- Ends the swing of a robot's turntable at 165.5° either way, should the controller fail.
- Datum: the pedestal's top face and the swing axis. The post stands behind the axis.
- The top plate has two M8 threads 98 mm behind the axis, 25 mm either side of the middle.
- A 10 mm base plate lies on the top plate. It has a notch 72.6 mm wide that starts 86 mm behind the axis and is open to the rear.
- The moving stop carries rubber pads at heights of 29 to 47 mm, 88 to 108 mm from the axis. At the end of the swing a pad's face stands parallel to the post's middle plane and 8 mm from it.
- Room: a skirt of 85.5 mm radius turns in front, and the turntable passes 49 mm above the top face.
- Blow: 30 kN sideways, three times the drive's peak.
- 300 a year, dry hall.

A blow of 30 kN high on a narrow post is a bending problem. The pads fix the width at 16 mm. With a height of 45 mm the contact centres 37 mm up, which is 13 mm above the foot. That gives 390 N m on a 20 x 16 mm section, or about 460 MPa. Mild steel would yield, so the post is milled from tempered 42CrMo4 flat bar, with 4.5 mm radii at its root.

The foot is 72 mm wide and 24 mm high. It sits in the base plate's notch with 0.3 mm each side, so the notch takes the thrust and the two M8 screws only hold the foot down. Their heads are sunk 9 mm. The whole outline is one T-shape of constant 20 mm thickness, and only the two screw holes need a second direction.

The model, in build123d:

```python
"""Stop post. x runs across the robot, y up from the pedestal's top face and z to the rear; the origin lies on that face, 98 mm behind the swing axis."""

import math
from typing import NamedTuple
from build123d import *

Y = Vector(0, 1, 0)
PITCH = {3: 0.5, 4: 0.7, 5: 0.8, 6: 1.0, 8: 1.25, 10: 1.5, 16: 2.0}
CLEAR = {3: 3.4, 4: 4.5, 5: 5.5, 6: 6.6, 8: 9.0, 10: 11.0}
DRILL_POINT, JIG_POINT = 140, 118


class Holes(NamedTuple):
    """Like holes in one face. kind: through, blind, tap, tap through, ream or ream through; sink: a counterbore's diameter and depth; fine: a fine pitch."""
    at: list
    out: Vector
    d: float
    depth: float
    kind: str = "through"
    sink: tuple = ()
    point: float = DRILL_POINT
    fine: float = 0

    @property
    def pitch(self):
        return self.fine or PITCH[self.d]

    @property
    def drill(self):
        return round(self.d - self.pitch, 2) if "tap" in self.kind else self.d - 0.2 if "ream" in self.kind else self.d

    @property
    def drill_depth(self):
        return self.depth + (1.6 * self.pitch if self.kind == "tap" else 0.6 if self.kind == "ream" else 0)

    def profile(self):
        r, core = self.d / 2, self.drill / 2
        mouth = [(self.sink[0] / 2, 0), (self.sink[0] / 2, -self.sink[1]), (r, -self.sink[1])] if self.sink else [(r, 0)]
        if "through" in self.kind:
            return [(0, 0), *mouth, (r, -self.depth), (0, -self.depth)]
        point = core / math.tan(math.radians(self.point / 2))
        if self.kind == "ream" and self.point == JIG_POINT:  # a hand-fed reamer runs to the drill's shoulder
            return [(0, 0), *mouth, (r, -self.drill_depth), (core, -self.drill_depth), (0, -self.drill_depth - point)]
        below = [(core, -self.depth), (core, -self.drill_depth)] if core < r else []
        return [(0, 0), *mouth, (r, -self.depth), *below, (0, -self.drill_depth - point)]


STOP_POST_W = 16
STOP_POST_T = 20
STOP_POST_H = 45
STOP_FOOT_W = 72
STOP_FOOT_H = 24
STOP_BOLTS_Y = (-25, 25)
STOP_POST_HOLES = Holes([(y, STOP_FOOT_H, 0) for y in STOP_BOLTS_Y], Y, CLEAR[8], STOP_FOOT_H, sink=(14, 9))


def rounded(points, plane=Plane.XY):
    """A polygon; a third number is the radius of that corner."""
    with BuildSketch() as sketch:
        with BuildLine():
            Polyline([p[:2] for p in points], close=True)
        make_face()
        for x, y, *radius in points:
            if radius:
                fillet(sketch.vertices().sort_by_distance((x, y, 0))[0], radius[0])
    face = sketch.sketch.face()
    return plane * (face if face.normal_at().Z > 0 else -face)


def turned(points):
    """A solid of revolution about Z from its half section (r, z)."""
    with BuildPart() as part:
        revolve(rounded(points, Plane.XZ), Axis.Z)
    return part.part


def cut(*features):
    """Takes holes and seats out of the part that is being built."""
    for feature in features:
        profile = feature.profile()
        tool = turned([(0, 0.6), (profile[1][0], 0.6), *profile[1:]])
        with Locations(*[Plane(p, z_dir=feature.out) for p in feature.at]):
            add(tool, mode=Mode.SUBTRACT)


def stop_post_outline():
    side = [(STOP_FOOT_W / 2, 0, 1), (STOP_FOOT_W / 2, STOP_FOOT_H, 2), (STOP_POST_W / 2, STOP_FOOT_H, 4.5), (STOP_POST_W / 2, STOP_POST_H, 2)]
    return rounded(side + [(-a, b, radius) for a, b, radius in side[::-1]])


with BuildPart() as post:
    extrude(stop_post_outline(), STOP_POST_T / 2, both=True)
    cut(STOP_POST_HOLES)

result = post.part
```
